- Hinge pin of the locking joint in a prosthetic knee: it joins two side plates to a footplate that rocks 3° at every step.
- Datum: outer face of the inner side plate. The plates are 6 mm thick and 42 mm apart, 54 mm over both, with 10 mm holes.
- Between them the footplate turns on two bronze bushes, 10 mm long each, bored 10.03 mm as pressed, one near each plate.
- Load: 4.9 kN across the pin, plus 45 N m of side bending.
- A hairpin clip of 2 mm wire retains it beyond the far plate. A clinic must be able to draw it without special tools.
- Dust and water; no seals.
- Yearly number: 50.

A headed clevis pin goes in from one side and needs only the clip to hold it, so the joint opens by hand.

Each end carries half the 4.9 kN. Side bending adds 45/0.048 = 940 N on one side. That makes 3.4 kN on 78 mm², or 43 MPa of shear, which is low for 42CrMo4. Bending governs: from the middle of a plate to the middle of its bush is 8.1 mm, and 3.4 kN on that arm is 27 N m, or 280 MPa in the shank. Quenched and tempered 42CrMo4 yields at 750 MPa or more, so the pin holds more than 2.5 times over.

The shank is 9.97 mm across, to turn freely in holes and bushes. The head is 15 × 3 mm. The first clip hole is 55.5 mm from the head, so 2 mm wire stands 0.5 mm clear of the far plate. Two more holes follow along the tip. All are 2.4 mm.

The pin is turned from quenched and tempered bar and cross-drilled in a jig. It is zinc-plated against rust, with the bearing fit masked. The masked length is bare steel and water reaches it, so it gets waterproof grease at fitting and each time the pin is drawn.

CAD program (build123d, mm):

```python
"""Lock pin. Clevis pin, from under its head along +z."""

from build123d import *

BASE = (Align.CENTER, Align.CENTER, Align.MIN)
HANG = (Align.CENTER, Align.CENTER, Align.MAX)
PLAY = 0.03
LOCK_PIN_D, LOCK_PIN_L, LOCK_PIN_HEAD_D, LOCK_PIN_HEAD_T = 10, 68, 15, 3
LOCK_PIN_HOLES, LOCK_PIN_HOLE_D = (55.5, 59.8, 64.1), 2.4

with BuildPart() as pin:
    Cylinder(LOCK_PIN_HEAD_D / 2, LOCK_PIN_HEAD_T, align=HANG)
    Cylinder((LOCK_PIN_D - PLAY) / 2, LOCK_PIN_L, align=BASE)
    ends = pin.edges().filter_by(GeomType.CIRCLE).sort_by(Axis.Z)
    chamfer([ends[0], ends[-1]], 0.8)
    with Locations(*[(0, 0, z) for z in LOCK_PIN_HOLES]):
        Cylinder(LOCK_PIN_HOLE_D / 2, 2 * LOCK_PIN_D, rotation=(0, 90, 0), mode=Mode.SUBTRACT)

result = pin.part
```
